Design the port front leg of a 5.4 kg drone that lands vertically on grass and stubble. We need 250 a year, plus spares, since this is the piece that crews should break first.

The leg plugs into a socket in the nose frame, 22.3 x 10.3 mm with 3.15 mm corners and 20.5 mm deep, its long side fore and aft. The socket points outboard and 42 degrees below the horizontal. One 2.9 mm tapping screw comes in from behind, through the socket's narrow side, 14 mm inside the mouth.

From the middle of the mouth, the foot touches down 73 mm outboard, 57 mm aft and 63 mm below. The aircraft stands 3 degrees nose up. A 10 cm drop puts about 110 N on the foot on grass and up to 190 N on hard ground. The leg should spring, and yield before the frame does.

A leg that must spring and then fail cheaply suits sintered PA12. It is tough, and neither the port leg nor its opposite hand needs a mould at this volume.

The tenon is 22 x 10 x 20 mm, 0.3 mm under the socket in width and thickness and 0.5 mm in depth, with a chamfered end. Above it the leg is an ellipse, 29 mm fore and aft and 11 mm thick. It overhangs the tenon by 3.5 mm at each end of the chord, and that stops it on the socket's mouth.

The root bends most. Its section modulus is π/32 x 29 x 11² = 344 mm³, so 110 N at 73 mm gives 23 MPa and 190 N gives 40 MPa. The foot lies 57 mm aft, and the twist from that brings the second to about 46 MPa. That is close to yield, as asked. The section tapers to 11 x 6 mm at the foot, where the moment fades. The foot is cut flat to the ground at the 3 degree stance.

The screw's 2.3 mm pilot runs along the middle of the thickness, where bending stress is lowest.

The part in build123d (millimetres):

```python
"""Leg port, in the aircraft's axes: x to port, y aft from the nose, z up. The middle of the socket's mouth lies at (65, 313, -80)."""

import math
from functools import cache
from build123d import *

STANCE, FLOOR = 3, 162.5  # degrees nose up on its feet; height of the origin above the floor
LEG = [(65, 313, -80, 29, 11), (80, 318, -93, 27, 11), (98, 328, -108, 24, 10.5), (120, 346, -127, 19, 9), (138, 370, -143, 11, 6)]
LEG_WAY, LEG_TENON, TENON_CORNER = Vector(1, 0, -0.9).normalized(), (22, 10, 20), 3
X = Vector(1, 0, 0)
Y = Vector(0, 1, 0)
ADD = Mode.ADD
CUT = Mode.SUBTRACT
STAND = Location((0, 0, FLOOR), (-STANCE, 0, 0))


def prism(plane, outline, span, mode=ADD, taper=0):
    """A polygon or a sketch, drawn on a plane and extruded between two offsets."""
    sketch = Face(Wire.make_polygon(outline)) if isinstance(outline, list) else outline
    face = sketch.face() if sketch.face().normal_at().Z > 0 else -sketch.face()
    extrude(plane.offset(span[0]) * face, span[1] - span[0], taper=taper, mode=mode)


def pad(width, height, corner, at=(0, 0)):
    with BuildSketch() as sketch:
        with Locations(at):
            RectangleRounded(width, height, corner)
    return sketch.sketch


def facing(point, z_dir, x_dir=None):
    return Plane(origin=point, x_dir=x_dir, z_dir=z_dir).location


def even(rows, count):
    """Rows at even steps, on curves that pass through the given ones and never overshoot them."""
    steps = [math.hypot(b[0] - a[0], 3 * max(abs(v - u) for u, v in zip(a[1:4], b[1:4]))) ** 0.8 for a, b in zip(rows, rows[1:])]
    rates = [[(v - u) / h for u, v in zip(a, b)] for a, b, h in zip(rows, rows[1:], steps)]
    slopes = [rates[0], *([2 * p * q / (p + q) if p * q > 0 else 0 for p, q in zip(a, b)] for a, b in zip(rates, rates[1:])), rates[-1]]
    out = []
    for i in range(count):
        s, k = i * sum(steps) / (count - 1), 0
        while k < len(steps) - 1 and s > steps[k]:
            s, k = s - steps[k], k + 1
        t, h = s / steps[k], steps[k]
        out.append([(1 + 2 * t) * (1 - t) ** 2 * a + t * (1 - t) ** 2 * h * p + t * t * (3 - 2 * t) * b + t * t * (t - 1) * h * q
                    for a, b, p, q in zip(rows[k], rows[k + 1], slopes[k], slopes[k + 1])])
    return out


def floor_cut():
    """Trims a foot flat on the floor."""
    split(bisect_by=Plane(STAND.inverse()), keep=Keep.TOP)


LEG_ROOT = facing(LEG[0][:3], LEG_WAY, Y)
LEG_SCREW = LEG_ROOT * facing((LEG_TENON[0] / 2 + 4, 0, -LEG_TENON[2] + 6), X)


@cache
def make_leg_port():
    with BuildPart() as leg:
        add(Solid.make_loft([Plane((x, y, z), Y, LEG_WAY) * Wire.make_ellipse(chord / 2, thick / 2) for x, y, z, chord, thick in even(LEG, 9)]))
        prism(Plane(LEG_ROOT), pad(*LEG_TENON[:2], TENON_CORNER), (-LEG_TENON[2], 0))
        chamfer(leg.faces().sort_by(Axis((0, 0, 0), LEG_WAY))[0].edges(), 0.8)
        prism(Plane(LEG_SCREW), Face(Wire.make_circle(1.15)), (-15, 0), CUT)
        floor_cut()
    return leg.part


result = make_leg_port()
```
